- Rear roof panel of an outdoor robot. Rain must run off it, over the body panels below.
- Datum: the mast's axis on the centre line; heights above ground, mm.
- The mast stands through it. The panel is lifted on over the mast's top flange, 76 square with R9 corners.
- A 3 mm upstand, bonded round the mast's opening and 497 high, keeps out the rain. The mast's cover goes over it, stands 0.4 above the panel and keeps the panel down.
- The front roof panel ends 52 ahead of the axis. At the sides its edge slopes on from there, 432 high, to 108 ahead, 397 high. A self-adhesive sealing strip, 16 × 2, lies under the seam down to 439 high.
- The side panels' upper edges slope from 401 high, 104 ahead, to 340 high, 2 behind, and run on level to 98 behind. The sides lean in by 12°.
- The tail panel's upper edge is 438 high.
- Two flat antennas, 62 × 42, each with leads through an 8 mm hole: 54 behind, ±145.
- A small marker light on the rear lip, 446 high, with a 5 mm lead hole.
- Sideways M5 screws: 78 behind, ±218, 368 high.
- 100 a year, in sun and frost.

Water decides the edges. The deck is an overlapping lid: its skirts reach about 6 mm below the side panels' edges and 3 mm below the tail's, so rain drips outside them. A crowned top keeps it from standing.

It is one ABS sheet, vacuum formed over a form that it leaves upwards, then routed, drilled and painted. The model draws an even 3 mm wall, but the sheet thins as it stretches: down to 334 the form has some 2.3 times the surface of its footprint, so a 3 mm sheet would end at about 1.3 mm on average. It must start at 6 mm, which leaves about 2.6 mm. The top touches the form first and stays thickest, probably well over 3 mm. The mast's cover stands only 0.4 above the surface drawn, so its foot must be cut higher, to suit the first panels. The skirts reach down to 334, some 150 mm below the crown, and their inward lean serves as draft. Only at the two screw seats must they spring some 2 mm to come off.

The mast's opening is 80 mm square with R10 corners, so the 76 mm flange passes with 2 mm on each side. Each antenna sits in a flat pocket 1.5 mm deep and barely larger than itself. The pocket gives a flat bonding face on a curved roof and locates the antenna.

The two M5 screws go in from the sides, on flat seats 11 mm across with 5.5 mm holes. That leaves the top free of screw holes. At the front the deck stops 1 mm short of the next panel. The sealing strip closes this gap only down to 439. Below that, some 67 mm of it on each side, nearly all on the slope, has nothing behind it, and rain can run in behind the side panels. A second length of strip must close the slope on each side, and end just above the side panel's edge.

The model, in CadQuery:

```python
"""Deck. X points forward, Y left and Z up from the ground; the mast's axis, the brief's datum, stands at x = -218."""

from math import cos, radians, tan
import cadquery as cq

MAST_X = -218
WALL = 3
HALF_WIDTH, WIDEST_X, SIDE_BOW = 258, -50, 5200
BELT_Z, BELT_PEAK_X, BELT_BOW = 243, -70, 5500
UPPER_LEAN = 12
NOSE_ROUND = 18
TRIM_R = 7  # the routed edges have round inside corners
SEAT_DRAFT, SEAT_D, FORM_R = 30, 13, 1.5
ROOF_STAND = WALL + 0.6
ROOF_ROWS = [(-380, 459), (-260, 479), (-100, 494), (60, 488), (230, 460), (400, 411)]  # x, z of the centre line
ROOF_BOW, SHOULDER_R = 2150, 7
ROOF_RINGS = [(320, -358, -352, 200, -338, 296, 352, 184, 380), (505, -338, -332, 165, -316, 296, 336, 148, 364)]
DECK_EDGE = [(-167, 431), (-111, 396), (-218, 334), (-321, 334), (-305, 413), (-335, 435), (-400, 435)]
TAIL_LIGHT_Z = 446
TAIL_LIGHT_HOLE = 5
ANTENNA, ANTENNA_AT = (62, 42), (-272, 145)
DECK_SCREW = (-296, 218, 368)
CORE_FLANGE = 76
CLEAR = {3: 3.4, 4: 4.5, 5: 5.5, 6: 6.6, 8: 9}
ANTENNA_HOLE = 8


def tand(angle):
    return tan(radians(angle))


def disc(grow):
    """The screw seat's floor, grown all round."""
    return cq.Sketch().circle(SEAT_D / 2 + grow)


def plate(grow):
    """The antenna seat's floor, grown all round."""
    width, height = (size + 2 + 2 * grow for size in ANTENNA)
    return cq.Sketch().rect(width, height).vertices().fillet(6.5 + grow)


def pocket(sketch, plane, inset, depth):
    """A drafted recess whose floor is the sketch; with inset, the back of a sheet formed over it."""
    floor = sketch(inset * tand(45 - SEAT_DRAFT / 2))
    mouth = sketch(inset / cos(radians(SEAT_DRAFT)) + depth * tand(SEAT_DRAFT))
    tool = (
        cq.Workplane("XY")
        .placeSketch(
            floor.moved(cq.Location(cq.Vector(0, 0, -inset))),
            mouth.moved(cq.Location(cq.Vector(0, 0, depth))),
        )
        .loft(ruled=True)
        .faces("<Z")
        .edges()
        .fillet(FORM_R + 0.6 * inset)
    )
    return tool.val().moved(plane.location)


def inset_polygon(points, by):
    """The corners of an anticlockwise polygon, moved in level so that each edge shifts by that much."""
    moved = []
    for a, b, c in zip([points[-1], *points], points, [*points[1:], points[0]]):
        n, m = (cq.Vector(p.y - q.y, q.x - p.x, 0).normalized() for p, q in ((a, b), (b, c)))
        moved.append(b + (n + m) * (by / (1 + n.dot(m))))
    return moved


def hole(plane, diameter, depth):
    """A hole into the face that lies on a plane."""
    return cq.Workplane(plane).circle(diameter / 2).extrude(-depth)


def facing(axis, at):
    """A plane through a point, looking along an axis, with its x level."""
    axis = cq.Vector(axis)
    across = cq.Vector(0, 0, 1) if abs(axis.z) < 0.9 else cq.Vector(0, 1, 0)
    return cq.Plane(origin=at, xDir=across.cross(axis), normal=axis)


def tangent(shape, start, way, below=0):
    """The plane that touches a shape where a line from outside first meets it, or lies that far below."""
    start, way = cq.Vector(start), cq.Vector(way)
    inside = cq.Edge.makeLine(start, start + way * 200).intersect(shape)
    point = min((cq.Vector(*v.toTuple()) for v in inside.Vertices()), key=lambda p: (p - start).Length)
    normal = shape.facesIntersectedByLine(start, way)[0].normalAt(point)
    return facing(normal, point - normal * below)


def belt_z(x):
    return BELT_Z - (x - BELT_PEAK_X) ** 2 / BELT_BOW


def side_y(x, z):
    return HALF_WIDTH - (x - WIDEST_X) ** 2 / SIDE_BOW - (z - belt_z(x)) * tand(UPPER_LEAN)


def ring_corners(ring, z):
    """The control points of one ring, anticlockwise from the nose."""
    tail_x, tail_corner_x, tail_y, rear_x, front_x, nose_corner_x, nose_y, nose_x = ring
    front, middle, rear = (cq.Vector(x, side_y(x, z) + ROOF_STAND, z) for x in (front_x, (front_x + rear_x) / 2, rear_x))
    left = [
        cq.Vector(nose_corner_x, nose_y, z),
        front,
        middle * 2 - (front + rear) * 0.5,
        rear,
        cq.Vector(tail_corner_x, tail_y, z),
    ]
    nose = cq.Vector(2 * nose_x - nose_corner_x, 0, z)
    tail = cq.Vector(2 * tail_x - tail_corner_x, 0, z)
    return [nose, *left, tail, *[cq.Vector(p.x, -p.y, p.z) for p in reversed(left)]]


def ring_wire(corners, inset):
    """One ring, moved in; its sides move further than its ends, because they lean."""
    ends, sides = inset_polygon(corners, inset), inset_polygon(corners, inset / cos(radians(UPPER_LEAN)))
    p = [sides[k] if k in (2, 3, 9, 10) else ends[k] for k in range(12)]
    a, b, c, d = (p[k] + (p[j] - p[k]).normalized() * NOSE_ROUND for k, j in ((1, 0), (1, 2), (11, 10), (11, 0)))
    runs = [(d, p[0], a), (a, p[1], b), (b, p[2]), p[2:5], p[4:6], p[5:8], p[7:9], p[8:11], (p[10], c), (c, p[11], d)]
    return cq.Wire.assembleEdges([cq.Edge.makeBezier(list(run)) for run in runs])


def crown(inset):
    """All that lies under the roof's crowned top."""
    sections = []
    for x, z in ROOF_ROWS:
        eave, drop = z - inset * 1.02 - 270 ** 2 / ROOF_BOW, 2 * 270 ** 2 / ROOF_BOW
        right, peak, left = cq.Vector(x, -270, eave), cq.Vector(x, 0, eave + drop), cq.Vector(x, 270, eave)
        low_left, low_right = cq.Vector(x, 270, 300), cq.Vector(x, -270, 300)
        sections.append(
            cq.Wire.assembleEdges(
                [
                    cq.Edge.makeBezier([right, peak, left]),
                    cq.Edge.makeLine(left, low_left),
                    cq.Edge.makeLine(low_left, low_right),
                    cq.Edge.makeLine(low_right, right),
                ]
            )
        )
    return cq.Solid.makeLoft(sections)


def plain_roof(inset=0):
    rings = [ring_wire(ring_corners(ring, z), inset) for z, *ring in ROOF_RINGS]
    return (
        cq.Workplane(obj=cq.Solid.makeLoft(rings, True))
        .intersect(cq.Workplane(obj=crown(inset)))
        .faces(">Z")
        .edges()
        .fillet(SHOULDER_R - inset)
    )


roof = plain_roof()
antenna_planes = [
    tangent(roof.val(), (ANTENNA_AT[0], side * ANTENNA_AT[1], 600), (0, 0, -1), below=1.5) for side in (1, -1)
]
tail_light_plane = tangent(roof.val(), (-500, 0, TAIL_LIGHT_Z), (1, 0, 0))
deck_seats = [facing((0, side, 0), (DECK_SCREW[0], side * DECK_SCREW[1], DECK_SCREW[2])) for side in (1, -1)]


def deck_form(inset=0):
    form = plain_roof(inset) if inset else roof
    for antenna_plane, deck_seat in zip(antenna_planes, deck_seats):
        form = form.cut(cq.Workplane(obj=pocket(plate, antenna_plane, inset, depth=6)))
        form = form.cut(cq.Workplane(obj=pocket(disc, deck_seat, inset, depth=10)))
    return form


inside_corners = [DECK_EDGE[0], DECK_EDGE[4], DECK_EDGE[5]]
deck_trim = (
    cq.Workplane("XZ")
    .polyline([*DECK_EDGE, (DECK_EDGE[-1][0], 520), (DECK_EDGE[0][0], 520)])
    .close()
    .extrude(260, both=True)
    .edges("|Y")
    .filter(lambda edge: (round(edge.Center().x), round(edge.Center().z)) in inside_corners)
    .fillet(TRIM_R)
)

mast_hole = (
    cq.Workplane("XY", origin=(MAST_X, 0, 450))
    .rect(CORE_FLANGE + 4, CORE_FLANGE + 4)
    .extrude(70)
    .edges("|Z")
    .fillet(10)
)

deck = deck_form().intersect(deck_trim).cut(deck_form(WALL)).cut(mast_hole)
for antenna_plane, deck_seat in zip(antenna_planes, deck_seats):
    deck = deck.cut(hole(deck_seat, CLEAR[5], 6)).cut(hole(antenna_plane, ANTENNA_HOLE, 6))
deck = deck.cut(hole(tail_light_plane, TAIL_LIGHT_HOLE, 6))

result = deck
```
